This housing joins an electric cylinder's body to the motor above it and encloses their belt; 3,000 are built a year. Take the screw's axis and the body's rear face as datum. The body, 44 mm wide, has M4 threads 15 mm each side, 16 mm below and 17 mm above the axis, and 3 mm dowels 8.5 mm each side, 19 mm below. The motor's axis is 45 mm up and must shift 1 mm either way to tension the belt. Its mount, in front, has M3 threads at (±14, 12) and (±5, -18) and 3 mm pins at (±14, -12) about that axis. The motor's pulley, 27 mm across, enters from the front. The screw comes through to its own pulley, with a locknut 15 mm across that ends 4 mm behind the datum. The belt runs from 5 to 11 mm behind the datum, 13.3 mm from the axes. A cover closes the rear at 12 mm, with M3 screws 19 mm each side, 2 mm below and 42 mm above the axis. Belt pull reaches 77 N.

A shallow box with thin walls and screw bosses is a die casting at 3,000 a year; milled from solid, most of the block would become chips. I use A380. The front face, windows, slots and holes are machined.

The box is 46 x 92 x 12 mm. Its walls are 1.8 mm at the joint, with 2° of draft outside and 4° inside. The floor is 3.5 mm, because it carries the motor and the belt's pull.

Only 1.5 mm lies between floor and belt, and the belt passes over two of the four screws into the body, so these are countersunk. The motor's screws sit clear of the belt, in slots that give the 2 mm of travel. Narrower slots guide its pins and hold it sideways to 0.05 mm. The pins stand at one height, so they don't stop it turning: with the upper screws in 3.4 mm slots, 24 mm higher, it can sit about 0.6° askew. The belt doesn't mind, as the flat front face keeps the shafts parallel.

A 28.5 mm window lets the motor's pulley through. The second body dowel has a slot, which forgives a small error in pitch.

The part in FreeCAD (millimetres):

```python
"""Belt housing."""

import math

import FreeCAD as App
import Part
from FreeCAD import Vector

SLIP = 0.03  # added to the width of the dowel's slot, for a close slip fit
LEAD_IN = 0.3
TAP_MOUTH = 0.2
REAM_STOCK = 0.2
PITCH = {2: 0.4, 2.5: 0.45, 3: 0.5, 4: 0.7, 5: 0.8, 6: 1, 8: 1.25}
CLEAR = {2: 2.4, 2.5: 2.9, 3: 3.4, 4: 4.5, 5: 5.5, 6: 6.6, 8: 9}
SUNK = {4: (8.96, 2.5)}  # ISO 10642 head and key
HOUSING_M = 4
BELT_M = 3
BODY_BOTTOM = -24
REAR_SCREWS = [(x, y) for x in (-15, 15) for y in (-16, 17)]
REAR_DOWELS = [(-8.5, -19), (8.5, -19)]
PIN_D = 3
DOWEL_TRAVEL = 1  # the second body dowel stands in a slot that points at the first
HOUSING_DOWEL_DEEP = 2.7
TEETH = 26
BELT_PITCH = 3
BELT_TEETH = 56
CENTRES = (BELT_TEETH - TEETH) * BELT_PITCH / 2
BOX_W = 46
BOX_H = 92
BOX_R = 3
BOX_L = 12
BOX_UP = BODY_BOTTOM + BOX_H / 2
BOX_WALL, BOX_FLOOR, DRAFT_OUT, DRAFT_IN, ROOM_R, CAST_R = 1.8, 3.5, 2, 4, 2, 1
NOTCH_X, NOTCH_W, NOTCH_H, NOTCH_DEEP = 10, 5.5, 4.5, 1.2
SCREW_WINDOW_D, MOTOR_WINDOW_D, TENSION_TRAVEL, PIN_SLOT_W = 24, 28.5, 2, PIN_D + 0.1
TENSION_SCREWS = [(-14, 12), (14, 12), (-5, -18), (5, -18)]  # about the motor's axis: two above the belt and two between its spans
ADAPTER_DOWELS = [(-14, -12), (14, -12)]  # they run in slots and hold the motor sideways while the belt is set
LID_SCREWS = [(x, y) for x in (-19, 19) for y in (-2, 42)]
BOSS_D = 6.4
LID_TAP = 6.5
UP, DOWN = Vector(0, 0, 1), Vector(0, 0, -1)


# An outline is a counterclockwise list of arcs (x, y, radius, start angle, sweep),
# joined by tangent lines; a negative sweep bulges into the outline.


def rounded_rectangle(x, y, width, height, r):
    dx, dy = width / 2 - r, height / 2 - r
    return [
        (x + dx, y - dy, r, -90, 90),
        (x + dx, y + dy, r, 0, 90),
        (x - dx, y + dy, r, 90, 90),
        (x - dx, y - dy, r, 180, 90),
    ]


def slot(x, y, travel, width, angle=0):
    dx = travel / 2 * math.cos(math.radians(angle))
    dy = travel / 2 * math.sin(math.radians(angle))
    return [
        (x + dx, y + dy, width / 2, angle - 90, 180),
        (x - dx, y - dy, width / 2, angle + 90, 180),
    ]


def arc_point(arc, part, inset, z):
    """The point at a fraction of the arc's sweep, with the outline moved inwards."""
    x, y, r, start, sweep = arc
    r -= math.copysign(inset, sweep)
    a = math.radians(start + part * sweep)
    return Vector(x + r * math.cos(a), y + r * math.sin(a), z)


def outline_face(arcs, z, inset=0):
    edges = []
    for arc, after in zip(arcs, arcs[1:] + arcs[:1]):
        first, middle, last = [arc_point(arc, part, inset, z) for part in (0, 0.5, 1)]
        edges.append(Part.Arc(first, middle, last).toShape())
        edges.append(Part.LineSegment(last, arc_point(after, 0, inset, z)).toShape())
    return Part.Face(Part.Wire(edges))


def tapered(arcs, z_start, z_end, inset):
    """A solid from the outline at z_start to the outline moved inwards at z_end."""
    faces = [outline_face(arcs, z_start), outline_face(arcs, z_end, inset)]
    for arc, after in zip(arcs, arcs[1:] + arcs[:1]):
        x, y, r, start, sweep = arc
        first, last = [
            Part.LineSegment(arc_point(arc, part, 0, z_start), arc_point(arc, part, inset, z_end)).toShape()
            for part in (0, 1)
        ]
        faces.append(first.revolve(Vector(x, y, 0), UP if sweep > 0 else DOWN, abs(sweep)))
        faces.append(last.extrude(arc_point(after, 0, 0, z_start) - arc_point(arc, 1, 0, z_start)))
    return Part.makeSolid(Part.makeShell(faces))


def core_d(thread):
    return round(thread - PITCH[thread], 2)


def core_depth(thread, depth):
    return depth + 1.6 * PITCH[thread]


def sunk_hole(place, direction, r, sunk_r, depth):
    """A hole with a 90 degree countersink; direction points into the metal."""
    return [
        Part.makeCylinder(r, depth, place, direction),
        Part.makeCone(sunk_r, r, sunk_r - r, place, direction),
    ]


def tapped_hole(place, direction, thread, depth):
    """A blind thread with a chamfered mouth; direction points into the metal."""
    return sunk_hole(place, direction, thread / 2, thread / 2 + TAP_MOUTH, depth) + [
        Part.makeCylinder(core_d(thread) / 2, core_depth(thread, depth), place, direction)
    ]


def dowel_slot(x, y, d, depth):
    """A blind slot along X in the front face, with a chamfered mouth."""
    return [
        outline_face(slot(x, y, DOWEL_TRAVEL, d + SLIP), 0).extrude(Vector(0, 0, depth)),
        tapered(slot(x, y, DOWEL_TRAVEL, d + 2 * LEAD_IN + SLIP), 0, LEAD_IN, LEAD_IN),
    ]


def belt_room(height, boss, depth):
    """The drafted hollow of the housing, from the joint face down to its floor."""
    side = BOX_W / 2 - BOX_WALL - ROOM_R
    end = height / 2 - ROOM_R
    right = [(side, BOX_UP - end, ROOM_R, -90, 90)]
    # Round-ended lobes reach from each cover screw out through the side wall
    for x, y in LID_SCREWS:
        if x > 0:
            right += [
                (side, y - boss / 2 - ROOM_R, ROOM_R, 0, 90),
                (x, y, boss / 2, -90, -180),
                (side, y + boss / 2 + ROOM_R, ROOM_R, -90, 90),
            ]
    right.append((side, BOX_UP + end, ROOM_R, 0, 90))
    left = [(-x, y, r, 180 - start - sweep, sweep) for x, y, r, start, sweep in reversed(right)]
    floor = BOX_L - depth
    room = tapered(right + left, BOX_L, floor, depth * math.tan(math.radians(DRAFT_IN)))
    return room.makeFillet(CAST_R, [e for e in room.Edges if abs(e.CenterOfMass.z - floor) < 0.001])


def housing_casting():
    """The belt housing before its holes are cut."""
    box = rounded_rectangle(0, BOX_UP, BOX_W, BOX_H, BOX_R)
    casting = tapered(box, BOX_L, 0, BOX_L * math.tan(math.radians(DRAFT_OUT)))
    casting = casting.cut(belt_room(BOX_H - 2 * BOX_WALL, BOSS_D, BOX_L - BOX_FLOOR))
    flare = 0.5
    for x in (-NOTCH_X, NOTCH_X):
        notch = rounded_rectangle(
            x, BOX_UP + BOX_H / 2, NOTCH_W + 2 * flare, 2 * (NOTCH_H + flare), CAST_R + flare
        )
        casting = casting.cut(tapered(notch, -NOTCH_DEEP, NOTCH_DEEP, flare))
    return casting


housing = housing_casting()

holes = [
    Part.makeCylinder(SCREW_WINDOW_D / 2, BOX_FLOOR),
    Part.makeCylinder((PIN_D - REAM_STOCK) / 2, BOX_FLOOR, Vector(*REAR_DOWELS[0], 0)),
    Part.makeCylinder(MOTOR_WINDOW_D / 2, BOX_FLOOR, Vector(0, CENTRES, 0)),
]
for places, width in ((ADAPTER_DOWELS, PIN_SLOT_W), (TENSION_SCREWS, CLEAR[BELT_M])):
    for x, y in places:
        outline = slot(x, CENTRES + y, TENSION_TRAVEL, width, 90)
        holes.append(outline_face(outline, 0).extrude(Vector(0, 0, BOX_FLOOR)))
for x, y in REAR_SCREWS:  # the belt runs over the upper two heads
    holes += sunk_hole(Vector(x, y, BOX_FLOOR), DOWN, CLEAR[HOUSING_M] / 2, SUNK[HOUSING_M][0] / 2, BOX_FLOOR)
holes += sunk_hole(Vector(*REAR_DOWELS[0], 0), UP, PIN_D / 2, PIN_D / 2 + LEAD_IN, HOUSING_DOWEL_DEEP)
holes += dowel_slot(*REAR_DOWELS[1], PIN_D, HOUSING_DOWEL_DEEP)
for x, y in LID_SCREWS:
    holes += tapped_hole(Vector(x, y, BOX_L), DOWN, BELT_M, LID_TAP)

for hole in holes:
    housing = housing.cut(hole)

result = housing.removeSplitter()
Part.show(result)
```
